In a prosthetic hand, the upright frame needs a base that closes the wrist cup and carries the circuit board below. The datum is the centre of the base's top face.
- Cup: 44.5 mm seat, reaching 11.2 mm down. Four radial M4 screws enter 7 mm below the top, on the x and y axes.
- Frame: its foot covers y -5 to 4.5. Two M4 screws go up into it at x = ±12.5, with a 3 mm dowel at x = 6.
- Leads: grommets for a 4 mm hole in a wall 4 mm thick, at (-6.45, -2.3) and (10, 9).
- Board: 43 mm across, 11 mm below the top, held by three M2 screws at radius 18.7, at 45°, 165° and 285°. Its sockets stand 6.1 mm up, within a radius of 16.
- Load: 222 N sideways, along y, 101 mm above the top.
- Quantity: 600 a year.

A disc with a pocket under it does all of this: a thick rim for the threads and a thinner top for the frame. I turn it from 6061-T6, then drill the upright holes on the mill and the radial ones in a jig.

- The outside is 44.42 mm, a close sliding fit in the cup.
- The pocket is 33 mm across and 7 mm deep, so the 6.1 mm sockets and loops of spare lead fit above the board. The rim left is 5.7 mm thick, enough for the radial M4 threads and the board's M2 threads.
- The top is 4 mm thick, as the grommets need. The sideways push gives 22.4 N m at the foot. Half goes to each side, over a chord of 31 mm: 11,200 / (31 × 4²/6) ≈ 135 MPa, half the yield.
- The foot screws pull at only 4.5 mm from the foot's nearer edge, so each sees up to 2.5 kN. They need their full tightening torque.

The part in CadQuery (millimetres):

```python
"""Wrist plate. The origin lies 26 below the datum, the centre of the top face; z points up."""

import math
import cadquery as cq


def polar(radius, angle, centre=(0, 0)):
    return centre[0] + radius * math.cos(math.radians(angle)), centre[1] + radius * math.sin(math.radians(angle))


PITCH = {2: 0.4, 3: 0.5, 4: 0.7}  # ISO metric coarse
CLEAR = {2: 2.2, 3: 3.4, 4: 4.5}  # ISO 273 clearance holes
LEAD = 0.3  # lead-in chamfers
PIN_GRIP = 0.02  # interference of pressed pins, and the play of their free ends
OUTPUT_PINION, WHEEL = (0.5, 10, 0.15), (0.5, 59, -0.15)


def centres(a, b):
    return a[0] * (a[1] + b[1]) / 2


PINION_AT = (10, 48.5)
MOTOR_AT = polar(centres(OUTPUT_PINION, WHEEL), 180, PINION_AT)
WRIST_TOP = 26
CUP_SEAT_D = 44.5
WRIST_SCREW_Z, WRIST_SCREW_ANGLES = 19, (0, 90, 180, 270)
WRIST_PLATE_D, WRIST_PLATE_FOOT, WRIST_POCKET_D, WRIST_POCKET_TOP = CUP_SEAT_D - 0.08, 15, 33, 22  # underside
FOOT_SCREWS = [(-12.5, 0), (12.5, 0)]
FOOT_DOWEL = (6, 0)
WIRES_ASIDE = 0.8  # the motor's leads go down beside its axis, where their grommet clears the foot screw's head
MOTOR_WIRES = (MOTOR_AT[0] + WIRES_ASIDE, -2.3)
SWITCH_WIRES = (10, 9)
GROMMET_D = 4
BOARD_TAP = 5.2
BOARD_SCREWS = [polar(18.7, a) for a in (45, 165, 285)]
DOWEL_D = 3


def turned(profile):
    """A turned piece, from its half section revolved about z."""
    return cq.Workplane("XZ").polyline(profile).close().revolve(360, (0, 0), (0, 1))


def tap_drill(size, depth):
    """Diameter and depth of the hole under a thread of that depth."""
    return size - PITCH[size], depth + 2 * PITCH[size]


def tapped(size, depth):
    """A blind thread from z = 0 up to the depth, and the drilled hole beyond it."""
    core, deep = tap_drill(size, depth)
    return turned([(0, 0), (size / 2, 0), (size / 2, depth), (core / 2, depth), (core / 2, deep), (0, deep + 0.18 * core)])


WRIST_PLATE_OUTSIDE = [(WRIST_PLATE_D / 2 - LEAD, WRIST_PLATE_FOOT), (WRIST_PLATE_D / 2, WRIST_PLATE_FOOT + LEAD), (WRIST_PLATE_D / 2, WRIST_TOP - LEAD),
                       (WRIST_PLATE_D / 2 - LEAD, WRIST_TOP), (0, WRIST_TOP)]
WRIST_PLATE_INSIDE = [(0, WRIST_POCKET_TOP), (WRIST_POCKET_D / 2, WRIST_POCKET_TOP), (WRIST_POCKET_D / 2, WRIST_PLATE_FOOT + LEAD),
                      (WRIST_POCKET_D / 2 + LEAD, WRIST_PLATE_FOOT)]

plate = turned(WRIST_PLATE_OUTSIDE + WRIST_PLATE_INSIDE)

wrist_screw = cq.Workplane("YZ", origin=(0, 0, WRIST_SCREW_Z)).circle(4 / 2).extrude(WRIST_PLATE_D)
for angle in WRIST_SCREW_ANGLES:
    plate = plate.cut(wrist_screw.rotate((0, 0, 0), (0, 0, 1), angle))

for x, y in BOARD_SCREWS:
    plate = plate.cut(tapped(2, BOARD_TAP).translate((x, y, WRIST_PLATE_FOOT)))

top = cq.Workplane("XY", origin=(0, 0, WRIST_TOP))
for diameter, points in ((CLEAR[4], FOOT_SCREWS), (DOWEL_D + PIN_GRIP, [FOOT_DOWEL]), (GROMMET_D, [MOTOR_WIRES, SWITCH_WIRES])):
    plate = plate.copyWorkplane(top).pushPoints(points).hole(diameter)

result = plate
```
